A serving robot's drive wheel moves up and down on a carrier, and this post guides it between two steel plates whose facing sides are 129 mm apart. Each plate has a round seat, 12.03 mm across and 2 mm deep, with a 6.6 mm hole through its floor. Two ball bushes of 12 mm bore run on the post, 40 mm apart; they use the stretch from 5 to 95 mm above the lower plate, and above that a loose sleeve of 12.7 mm bore surrounds the post. Drive and wheel load press the bushes sideways with up to 240 N each, in opposite directions. The post must be held from turning while its lower screw is tightened, before the sleeve goes on. It works indoors near mopped floors, and 12,000 are needed a year.

The balls run directly on the post, so it has to be hard and accurately round: hardened shafting, ground to 12 mm h6 and oiled against damp. It is 133 mm long, the 129 mm between the plates plus two 2 mm seats, so the seats locate it and the screws only clamp.

The bush load is no problem. With the bushes at their lowest, the end reaction is 240 × 40 / 129 = 74 N, and the moment at the upper bush is 74 × 69 = 5,100 N mm. In a 12 mm bar that is 30 MPa.

Both ends are faced and tapped M6, 18 mm deep, in the soft core. Two flats, 10 mm apart and 10 mm long, take a spanner. They start 5 mm below the top end, within the sleeve's length, so no ball ever crosses them. Chamfers of 0.5 mm lead the ends into seats and bushes.

The model, in build123d:

```python
"""Guide post. Its lower end lies on z = 0, the floor of the lower seat, 2 mm below the lower plate's upper face."""

import math
from build123d import *

PITCH = {3: 0.5, 4: 0.7, 5: 0.8, 6: 1, 8: 1.25, 12: 1.5}  # M12: fine thread
TAP_DRILL = {3: 2.5, 4: 3.3, 5: 4.2, 6: 5, 8: 6.8, 12: 10.5}
UP = (Align.CENTER, Align.CENTER, Align.MIN)
DOWN = (Align.CENTER, Align.CENTER, Align.MAX)
LOWER_POST_L = 129
BUSH_BORE = 12  # shaft diameter (h6, hardened)
GUIDE_D = BUSH_BORE
GUIDE_FLATS = 10
GUIDE_FLAT_L = 10
GUIDE_FLAT_END = 5
GUIDE_SEAT = 2
GUIDE_L = LOWER_POST_L + 2 * GUIDE_SEAT
GUIDE_THREAD = 6
THREAD_L = 18
END_CHAMFER = 0.5


def slope(degrees):
    return math.tan(math.radians(degrees))


def ring(section, span=360):
    """A polygon of (radius, height) turned about z, evenly to both sides of -y."""
    with BuildPart() as part:
        with BuildSketch(Plane.XZ.rotated((0, 0, -90 - span / 2))):
            with BuildLine():
                Polyline(*section, close=True)
            make_face()
        revolve(axis=Axis.Z, revolution_arc=span)
    return part.part


def tapped(d, depth):
    """A blind tapped hole down from z = 0, with the tap drill's run-on and point."""
    core, floor = TAP_DRILL[d] / 2, depth + 3 * PITCH[d]
    return ring([(0, 0), (d / 2, 0), (d / 2, -depth), (core, -depth), (core, -floor), (0, -floor - core * slope(20))])


def post(diameter, length, thread):
    """A round bar, tapped at both ends."""
    with BuildPart() as part:
        Cylinder(diameter / 2, length, align=UP)
        chamfer(part.edges().filter_by(GeomType.CIRCLE), END_CHAMFER)
        hole = tapped(thread, THREAD_L)
        with Locations(Pos(0, 0, length), Rot(180, 0, 0)):
            add(hole, mode=Mode.SUBTRACT)
    return part.part


with BuildPart() as guide:
    add(post(GUIDE_D, GUIDE_L, GUIDE_THREAD))
    with Locations((0, 0, GUIDE_L - GUIDE_FLAT_END)):
        with GridLocations(GUIDE_FLATS + GUIDE_D, 0, 2, 1):
            Box(GUIDE_D, GUIDE_D, GUIDE_FLAT_L, align=DOWN, mode=Mode.SUBTRACT)

result = guide.part
```
